Two parallel shafts, 643 mm apart at the same height, must turn together when a lever on the rear one is moved. Each has a crank with a 12 mm pin at 36 mm radius, and the pins swing through their lowest point. The connecting part is pulled with up to 1.7 kN, friction included.

A plastic tube stands in the way, 441 to 530 mm behind the front shaft, with its top 8 mm below the shafts' centre line. The part moves only when the machine is lifted for transport, and two are made each year.

At the pins' lowest point the tube's top is 28 mm above them, so a straight bar would hit it. I cut a bar whose middle runs 44 mm above the pin line; its lower edge is at 35.5 mm and passes the tube with 7.5 mm to spare.

The offset turns the pull into bending. The middle is 17 mm high and 7.94 mm thick: 1,700 × 44 / 382 mm³ = 196 MPa, plus 13 MPa of tension. That calls for S355 rather than a milder grade.

Laser cutting gives the cranked shape from flat plate without any forming, and cuts both 12.3 mm holes, 643 mm apart, in the same run. Round ends of 12 mm radius leave nearly 6 mm beside each hole. Powder coat protects it.

CAD program (CadQuery, mm):

```python
"""Lift link, cut from flat plate. Its ends reach down to the pins, so that its middle passes over the tube.
The origin is on the front pin, not the front shaft; X runs to the rear and Y up."""

import cadquery as cq

T8 = 7.94

LEG_XS = (-165, 478)
CRANK_END = 12
LINK_T = T8
LINK_W = 17
LINK_RISE = 44
LINK_PIN_D = 12
LINK_L = LEG_XS[1] - LEG_XS[0]
LINK_HOLES = [(0, 0), (LINK_L, 0)]

top, under = LINK_RISE + LINK_W / 2, LINK_RISE - LINK_W / 2

ends = cq.Workplane("XY").pushPoints(LINK_HOLES).circle(CRANK_END).extrude(LINK_T)

part = (
    cq.Workplane("XY")
    .polyline([
        (-10, 3), (10, top), (LINK_L - 22, top), (LINK_L + 9, 5),
        (LINK_L - 9, -5), (LINK_L - 34, under), (24, under), (10, -3),
    ])
    .close()
    .extrude(LINK_T)
    .edges("|Z").edges(">>Y[-2]").fillet(10)
    .edges("|Z").edges(">>Y").fillet(18)
    .union(ends)
    .faces(">Z").workplane(origin=(0, 0, 0))
    .pushPoints(LINK_HOLES)
    .hole(LINK_PIN_D + 0.3)
)

result = part
```
